A drone's arm turns about an upright axis on a thin bearing with a 50.8 mm bore, 6.35 mm wide, and this part joins the bearing's inner ring to the drive above and the turntable below. Heights run from the ring's top face: a 20.5 mm servo horn faces down at +1.5 mm, with four M2 threads on a 16 mm circle, and the servo's case starts at +3.5 mm, over a 60 mm opening. From below, the turntable's 54 mm face presses on the ring at -6.35 mm, with a 33.95 mm spigot that rises 2 mm and four M3 screws in a 38 x 18 mm rectangle. At twice gravity the arm pulls with 30 N and tilts with 5 N m; one hub is made a year, for a dry hall.

Ring, horn and turntable must share one axis, so the hub is turned. The bearing seat, its shoulder and the 34 mm bore for the spigot are cut in one chucking, in aluminium 6061-T6.

The seat is 50.78 mm, 0.02 mm under the ring, which slides on by hand. It is only 6.10 mm long. The ring stands 0.25 mm proud, so the turntable's face clamps the ring against the 54 mm flange and not the hub's end.

A 1 mm deep pocket of 20.6 mm centres the horn, and the M2 screws pass through a 2.5 mm web beneath it. The flange is 2.5 mm high and stays 1 mm below the servo's case.

The M3 threads lie in the thick ring between seat and bore. Over their 18 mm spacing, 5 N m is 280 N, shared by two screws.

The model, in FreeCAD:

```python
"""Turntable hub."""

import FreeCAD as App
import Part
from FreeCAD import Vector
from math import cos, radians, sin

CLEAR = {2: 2.2, 2.5: 2.7, 3: 3.4}
THICK_PLATE = 3
SLIP, PILOT_PLAY = 0.02, 0.1  # play of rings and dowels that go in by hand; of a pilot in its hole
MEDIUM_HORN, MEDIUM_HORN_H, MEDIUM_CIRCLE = 20.5, 2, 16
RING_BORE = 50.8
RING_W = 6.35
RING_SHOULDER = 54
NIP = 0.25  # how far the rings stand proud of their seats; the narrowest is 0.13 under size
HUB_BORE, HUB_FLANGE, HUB_WEB, HUB_SCREWS = 34, 2.5, 2.5, (38, 18)
SERVO_LIFT = 0.5


def polar(r, angle):
    return r * cos(radians(angle)), r * sin(radians(angle))


def circle_of(diameter, count=4, start=45):
    return [polar(diameter / 2, start + 360 * k / count) for k in range(count)]


def grid(x, y):
    return [(sx * x / 2, sy * y / 2) for sx in (1, -1) for sy in (1, -1)]


def bore(shape, places, diameter, depth):
    return shape.cut([Part.makeCylinder(diameter / 2, depth, Vector(*place), Vector(0, 0, -1)) for place in places])


def turned(profile):
    """A section of (radius, height) corners, to be revolved about z."""
    points = [Vector(r, 0, z) for r, z in profile]
    return Part.Face(Part.makePolygon(points + points[:1]))


HUB_SEAT = (RING_BORE - SLIP) / 2
HORN_POCKET = MEDIUM_HORN + PILOT_PLAY
HUB_FLOOR, HUB_END = THICK_PLATE + SERVO_LIFT - MEDIUM_HORN_H, NIP - RING_W
HUB_SECTION = [(HUB_BORE / 2 + 0.4, HUB_END), (HUB_SEAT - 0.4, HUB_END), (HUB_SEAT, HUB_END + 0.4), (HUB_SEAT, 0),
               (RING_SHOULDER / 2, 0), (RING_SHOULDER / 2, HUB_FLANGE),
               (HORN_POCKET / 2 + 0.3, HUB_FLANGE), (HORN_POCKET / 2, HUB_FLANGE - 0.3), (HORN_POCKET / 2, HUB_FLOOR), (5, HUB_FLOOR),
               (5, HUB_FLOOR - HUB_WEB), (HUB_BORE / 2, HUB_FLOOR - HUB_WEB), (HUB_BORE / 2, HUB_END + 0.4)]

hub = turned(HUB_SECTION).revolve(Vector(0, 0, 0), Vector(0, 0, 1), 360)
hub = bore(hub, [(x, y, HUB_FLANGE) for x, y in circle_of(MEDIUM_CIRCLE)], CLEAR[2], HUB_FLANGE + RING_W)
hub = bore(hub, [(x, y, HUB_FLANGE) for x, y in grid(*HUB_SCREWS)], 3, HUB_FLANGE + RING_W)

result = hub
Part.show(result)
```
